- Carries the free side of a robot's lower arm in the cheek of its frame.
- Datum: outer face of the cheek, depth inward.
- Cheek: a recess 76.4 mm across and 8 deep, then a 66 mm bore to depth 59.
- An M10 cross thread in the cheek meets the shaft at depth 39.
- Arm bearing: spherical roller, 50 mm bore, 45 wide, at depth 70 to 115. Frame and arm shift a little sideways against each other, and the bearing must not be strained by that.
- Load at the bearing: up to 58 kN, in a direction that changes.
- It goes in from outside after the arm is hung, must not creep, and must come out again years later.
- Outer end exposed to hosing down. 400 a year.

Two diameters do two jobs. The 66.04 mm seat is pressed 0.04 mm tight into the cheek, so a load that changes direction cannot work it loose. The 49.99 mm end is a sliding fit, and the bearing floats on it when the cheek moves sideways.

At the root of that end, 23.5 mm from the bearing's middle, 58 kN × 23.5 mm on π × 50³ / 32 = 12,270 mm³ gives 111 MPa. That holds for a smooth shaft; a sharp corner at the root would raise the peak about threefold, to some 330 MPa. Quenched and tempered 42CrMo4 of this size stands about 350 MPa in bending to and fro, so a sharp corner would leave next to nothing in hand against fatigue.

The root therefore has a radius of 1.5 mm, which the rounded corner of the bearing's ring clears. The peak is then about 2.1 × 111 = 233 MPa, which leaves a factor of 1.5. The corners at the floor of the set screw's groove have a radius of 1 mm for the same reason.

A 76 mm head, 8 mm thick, stops the shaft at the right depth and ends flush with the cheek. A groove 11 mm wide at depth 39 takes the tip of a set screw in the cross thread. An M20 thread, 40 mm deep in the outer end, takes a puller. Both seats are turned in one chucking and then ground, so they stay in line.

The model, in build123d:

```python
"""Support shaft."""

import math
from typing import NamedTuple
from build123d import *

def polar(r, angle, centre=(0, 0)):
    return centre[0] + r * math.cos(math.radians(angle)), centre[1] + r * math.sin(math.radians(angle))


def box(a0, a1, b0, b1, r=0):
    """A rectangle as an outline. An outline lists corners (a, b) and circles (a, b, r) anticlockwise; r < 0 is a hollow."""
    return [(a0 + r, b0 + r, r), (a1 - r, b0 + r, r), (a1 - r, b1 - r, r), (a0 + r, b1 - r, r)]


def heading(a, b):
    return math.degrees(math.atan2(b[1] - a[1], b[0] - a[0]))


STOCK = 4  # on the machined faces of castings
CORNER = 10  # in milled pockets
PITCH = {3: 0.5, 4: 0.7, 5: 0.8, 6: 1, 8: 1.25, 10: 1.5, 12: 1.75, 16: 2, 20: 2.5, 24: 3}


class Facing(NamedTuple):
    up: str
    level: float
    d: float
    inner: float = 0
    at: list = [(0, 0)]
    stock: float = STOCK


class Pad(NamedTuple):
    up: str
    level: float
    span: tuple
    stock: float = STOCK


class Rim(NamedTuple):
    up: str
    level: float
    shape: list
    width: float
    stock: float = STOCK


class Groove(NamedTuple):
    up: str
    level: float
    shape: list
    width: float
    depth: float


class Bore(NamedTuple):
    up: str
    level: float
    d: float
    depth: float
    before: float = 0  # the hole that is there already
    at: list = [(0, 0)]
    lead: float = 1


class Drilled(NamedTuple):
    up: str
    level: float
    d: float
    depth: float
    at: list = [(0, 0)]
    flat: bool = False
    above: float = 0  # by which a slanted or round face rises beside the hole
    lead: float = 0


class Tapped(NamedTuple):
    up: str
    level: float
    d: float
    depth: float
    at: list = [(0, 0)]
    fine: float = 0
    lead: float = 0

    @property
    def pitch(self):
        return self.fine or PITCH[self.d]

    @property
    def pilot(self):
        return Drilled(self.up, self.level, self.d - self.pitch, self.depth + 2.5 * self.pitch, self.at)


SUPPORT_GROOVE = (29, 33.5, 44.5)
ROOT_ROUND, GROOVE_ROUND = 1.5, 1  # against fatigue; the first clears the corner of the bearing's ring
SUPPORT_SHAFT = [(0, 0), (37, 0), (38, 1), (38, 8), (33.02, 8), (33.02, SUPPORT_GROOVE[1]),
                 (SUPPORT_GROOVE[0] + GROOVE_ROUND, SUPPORT_GROOVE[1] + GROOVE_ROUND, -GROOVE_ROUND),
                 (SUPPORT_GROOVE[0] + GROOVE_ROUND, SUPPORT_GROOVE[2] - GROOVE_ROUND, -GROOVE_ROUND), (33.02, SUPPORT_GROOVE[2]),
                 (33.02, 59), (31, 63), (31, 69), (24.995 + ROOT_ROUND, 69 + ROOT_ROUND, -ROOT_ROUND),
                 (24.995, 114), (23, 116), (0, 116)]  # the bearing floats on its end
SUPPORT_PULLER = Tapped("-Z", 0, 20, 40)  # under a flush plug


def spot(up, level, at=(0, 0)):
    k = "XYZ".index(up[-1])
    return Vector(*at[:k], level, *at[k:2])


def way(up):
    return spot(up, -1 if up[0] == "-" else 1)


def on(up, level, at=(0, 0), turn=0):
    """The work plane that looks along up."""
    return Plane(spot(up, level, at), x_dir=spot(up, 0, polar(1, turn)), z_dir=way(up))


def strokes(shape, inset=0):
    """An outline as lines (start, end) and arcs (start, middle, end)."""
    rounds = [(p[0], p[1], p[2] - inset if len(p) > 2 and p[2] else 0) for p in shape]
    pairs = list(zip(rounds, rounds[1:] + rounds[:1]))
    normals = [heading(a, b) - math.degrees(math.acos((a[2] - b[2]) / math.dist(a[:2], b[:2]))) for a, b in pairs]
    out = []
    for (a, b), first, last in zip(pairs, normals, normals[1:] + normals[:1]):
        out.append((polar(a[2], first, a), polar(b[2], first, b)))
        if b[2]:
            swept = (last - first) % 360 if b[2] > 0 else -((first - last) % 360)
            out.append(tuple(polar(b[2], first + swept * k / 2, b) for k in range(3)))
    return [s for s in out if math.dist(s[0], s[-1]) > 1e-6]


def sketch(axis, level, shape, inset=0):
    edges = [(Edge.make_line if len(s) == 2 else Edge.make_three_point_arc)(*(spot(axis, level, p) for p in s)) for s in strokes(shape, inset)]
    return Face(Wire(edges))


def sleeve(bore, outside, length, start=0):
    return [(bore / 2, start), (outside / 2, start), (outside / 2, start + length), (bore / 2, start + length)]


def hole_mouth(cut, top=0):
    return [(0, top), *([(cut.d / 2 + cut.lead, top)] if cut.lead else []), (cut.d / 2, top - cut.lead)]


def hollows(cut):
    """The solids that a machined feature takes away."""
    if isinstance(cut, Pad):
        return [Solid.extrude(sketch(cut.up, cut.level, box(*cut.span, CORNER)), way(cut.up) * (cut.stock + 1))]
    if isinstance(cut, Rim):
        outer, inner = (sketch(cut.up, cut.level, cut.shape, inset).outer_wire() for inset in (-2, cut.width + 2))
        return [Solid.extrude(Face(outer, [inner]), way(cut.up) * (cut.stock + 1))]
    if isinstance(cut, Groove):
        outer, inner = (sketch(cut.up, cut.level, cut.shape, side * cut.width / 2).outer_wire() for side in (-1, 1))
        return [Solid.extrude(Face(outer, [inner]), way(cut.up) * -cut.depth)]
    r = cut.d / 2
    if isinstance(cut, Facing):
        profile = sleeve(cut.inner, cut.d, cut.stock + 1)
    elif isinstance(cut, Bore):
        profile = [*hole_mouth(cut), (r, -cut.depth), (0, -cut.depth)]
    elif isinstance(cut, Drilled):
        profile = [*hole_mouth(cut, cut.above), (r, -cut.depth), (0, -cut.depth - (0 if cut.flat else drill_point(cut.d)))]
    else:
        pilot = cut.pilot
        profile = [*hole_mouth(cut), (r, -cut.depth), (pilot.d / 2, -cut.depth), (pilot.d / 2, -pilot.depth), (0, -pilot.depth - drill_point(pilot.d))]
    solid = Solid.revolve(Face(Wire.make_polygon([(a, 0, h) for a, h in profile])), 360, Axis.Z)
    return [on(cut.up, cut.level, p, 23).location * solid for p in cut.at]


def drill_point(d):
    return d / 2 * math.tan(math.radians(20)) if d <= 25 else 0


def machine(cuts):
    for cut in cuts:
        add(hollows(cut), mode=Mode.SUBTRACT, clean=False)


profile = SUPPORT_SHAFT
cuts = [SUPPORT_PULLER]

with BuildPart() as piece:
    revolve(sketch("Y", 0, profile), Axis.Z)
    machine(cuts)

result = piece.part
```
